A 200 W servo turns a robot's forearm through a toothed belt. We need the pulley for its shaft.

Measure from the motor's flange face. The shaft is 14 mm in diameter with a flat 0.5 mm deep; its free length runs from 4.5 to 30 mm. The belt is HTD 5M, 9 mm wide and centred 27.7 mm out. It runs to a 40-tooth pulley that has a flange only on its outer side, and the step down must be 1.6 to 1. The motor goes in with its pulley fitted, through a 56 mm hole, and must then shift 2 mm either way to tension the belt.

Torque peaks at 1.9 N m and reverses often; speed reaches 4,400 rpm. The drive is covered and dry. 200 a year. Low inertia helps.

40 / 1.6 gives 25 teeth, a pitch diameter of 39.8 mm. At 1.9 N m the belt pulls with 96 N, so aluminium is strong enough and keeps the inertia down. I turn the pulley from 6061-T6 bar, mill the grooves, and anodise it against belt wear.

The toothed face runs from 22 to 33.5 mm, 11.5 mm for a 9 mm belt, so small errors in alignment don't matter. It has one flange, on the motor's side; the other pulley guards the opposite edge. The flange is 45 mm across. In the 56 mm hole that leaves 5.5 mm a side, or 3.5 mm after the motor has shifted.

A 30 mm hub reaches back to 9.5 mm from the motor. It gives the bore a long grip on the shaft and holds an M4 set screw at 15 mm, which bears on the flat and carries the reversing torque.

The part in CadQuery (millimetres):

```python
"""J4 motor pulley."""

import math
import cadquery as cq

BELT_PITCH = 5
BELT_LAND = 0.57
GROOVE_WIDTH, GROOVE_DEPTH = 3.175, 2.2
RIM = 1.5

# An HTD 5M pulley with one flange. It sits on a shaft by a hub and a set screw.
teeth = 25
low, high = 22, 33.5
bore = 14
d, start = 30, 9.5

tip = round(teeth * BELT_PITCH / math.pi - 2 * BELT_LAND, 2)
rim = round(tip + 6)
screw_level = (start + low - RIM) / 2

# Turned blank, with its chamfers in the profile
wheel = (
    cq.Workplane("XZ")
    .polyline([
        (bore / 2, start + 0.3),
        (bore / 2 + 0.3, start),
        (d / 2 - 0.5, start),
        (d / 2, start + 0.5),
        (d / 2, low - RIM),
        (rim / 2, low - RIM),
        (rim / 2, low),
        (tip / 2, low),
        (tip / 2, high),
        (bore / 2 + 0.3, high),
        (bore / 2, high - 0.3),
    ])
    .close()
    .revolve(360, (0, 0), (0, 1))
)

# Set screw, tapped through one side of the hub
screw = (
    cq.Workplane("YZ", origin=(0, 0, screw_level))
    .circle(4 / 2)
    .extrude(d / 2 + 0.2)
)

# Belt grooves
grooves = (
    cq.Workplane("XY", origin=(0, 0, low))
    .polarArray(tip / 2, 0, 360, teeth)
    .slot2D(2 * GROOVE_DEPTH, GROOVE_WIDTH)
    .extrude(high - low)
)

result = wheel.cut(screw).cut(grooves)
```
